To change a crusher's outlet, two people jack a cast block forward and drop shims in behind it. Two ledges, one on each side wall, carry the block while it slides, and the shims.

Distances are from the machine's centre line or the frame's front; heights are from the sole.

- Side walls: 340 mm from the centre line. A cross web closes the rear at 1335 mm.
- Ledge top: 191 mm high.
- Block: 674 mm wide, with a sole 128 mm long. Its back moves from the web to 55.8 mm in front of it.
- Shims: 380 mm wide, standing upright on both ledges.
- A spring bracket 279.4 mm wide hangs under the block's middle and moves with it.
- Load: an estimated 6 kN on each ledge while the block slides. At work the toggle lifts the block.
- The guide faces can't be machined after assembly.
- Gritty surroundings; 120 ledges a year.

Each ledge is a plain rectangle, 180 x 185 mm, and both sizes follow from what moves past it.

Reaching 180 mm in from the wall, it ends 160 mm from the centre line. The shims then stand on 30 mm at each side, and the spring bracket passes with 20 mm to spare. At its furthest forward, the front of the block's sole is 55.8 + 128 = 184 mm from the web, so a length of 185 still carries all of it.

It is cut from 31.75 mm plate, and the rolled face is the guide, because nothing can be milled there later. A load of 6 kN about 90 mm from the wall bends it with 6000 × 90 / (128 × 31.75² / 6) = 25 MPa. Mild steel S235 is therefore enough, and one shape fits both sides.

The model, in build123d:

```python
"""Slide ledge, about the middle of its underside; x runs across the machine, y to its rear, and the top is the guide."""

from build123d import *

T32 = 31.75
BEAM_Y = 1335
WAY_T = T32  # the ledges stay as rolled, and are welded in round a dummy block
SLIDE_Y, SLIDE_W = 1150, 180
UP = (Align.CENTER, Align.CENTER, Align.MIN)
DOWN = (Align.CENTER, Align.CENTER, Align.MAX)


def drill(places, d, depth):
    with Locations(*places):
        Cylinder(d / 2, depth, align=DOWN, mode=Mode.SUBTRACT)


length = SLIDE_W
width = BEAM_Y - SLIDE_Y
thickness = WAY_T
holes = ()

with BuildPart() as part:
    Box(length, width, thickness, align=UP)
    for x, y, d in holes:
        drill([(x, y, thickness)], d, thickness)

result = part.part
```
